The lid of a skate's battery box is a stainless sheet 1.5 mm thick, with a flat top of 726 x 243.5 mm. When it is latched, a foam seal pushes up near each end with about 0.2 N for each millimetre, and the flat sheet there must not bow or drum. A stiffening piece is wanted under each end, 600 a year. From the lid's middle, the box's rim begins at 346 mm, and the piece must stay inside that. At the left end a gas spring hangs from the sheet near the hinges and slopes away; its eye is only 8 mm below the sheet, on a lug that ends 68.5 mm from the flat top's hinge edge, and beyond its eye it is 12 mm or more below. The foam's run along the far edge begins 234.8 mm from the hinge edge. The lid is opened by hand and may be wet outside. Hinges and latches are fixed to the box with closed-end blind rivets of 3.2 mm.

Strength is no matter here; the sheet only needs depth. A channel of 1 mm stainless, 18 wide and 8 high, has about 177 mm4 against 5 for the same width of lid, so a very light piece does the work. The 8 mm height stays above the gas spring, and with its middle 336 from the lid's centre the 18 mm width ends 1 mm before the rim.

It is 160 mm long and begins 73.5 mm from the hinge edge, 5 mm past the gas spring's lug; it covers the middle of the lid's depth and ends 1.3 mm before the foam. Three rivets, 60 mm apart, hold it through 3.3 mm holes. Welding sheet this thin along a flat, brushed lid would pull it out of true, and closed-end rivets keep the rain out.

Laser cutting and two bends make it without tooling. Straight from the laser, its edges and the corners of its legs would be sharp, and a hand under the open lid can meet them. So the legs' four free corners are rounded to 2 mm in the cutting outline, and the edges all round it are broken by 0.2 mm on both faces, with a brush before bending. The edges of the rivet holes stay plain, as lid and rivets hide them.

The part in CadQuery (millimetres):

```python
"""Lid stiffener. The origin is the middle of the face that lies against the lid's underside, 336 from the lid's middle;
x runs along the lid's length, y away from the hinges, z up."""

import cadquery as cq

FITTING_T, RIVET_HOLE = 1, 3.3  # hinge leaves, latches and lid stiffeners
STIFFENER_L = 160
STIFFENER_W = 18
STIFFENER_H = 8
STIFFENER_RIVETS = (-60, 0, 60)
LEG_CORNER = 2
SHEET_EDGE = 0.2  # brushed off the cut edges, where a hand meets them

half = STIFFENER_W / 2
inner = half - FITTING_T
fold = [
    (half, -STIFFENER_H), (half, 0), (-half, 0), (-half, -STIFFENER_H),
    (-inner, -STIFFENER_H), (-inner, -FITTING_T), (inner, -FITTING_T), (inner, -STIFFENER_H),
]

stiffener = (
    cq.Workplane("XZ")
    .polyline(fold)
    .close()
    .extrude(STIFFENER_L / 2, both=True)
    # the bends, inside and outside
    .edges("|Y").edges(">>Z[-2]").fillet(FITTING_T)
    .edges("|Y").edges(">Z").fillet(2 * FITTING_T)
)

stiffener = (
    stiffener.faces(">Z")
    .workplane(origin=(0, 0, 0))
    .pushPoints([(0, y) for y in STIFFENER_RIVETS])
    .hole(RIVET_HOLE)
)

stiffener = stiffener.edges("|X").edges("<Z").fillet(LEG_CORNER)  # the legs' free corners
stiffener = stiffener.edges("|Y").edges("<Z").chamfer(SHEET_EDGE)  # from the legs it runs on round the whole outline

result = stiffener
```
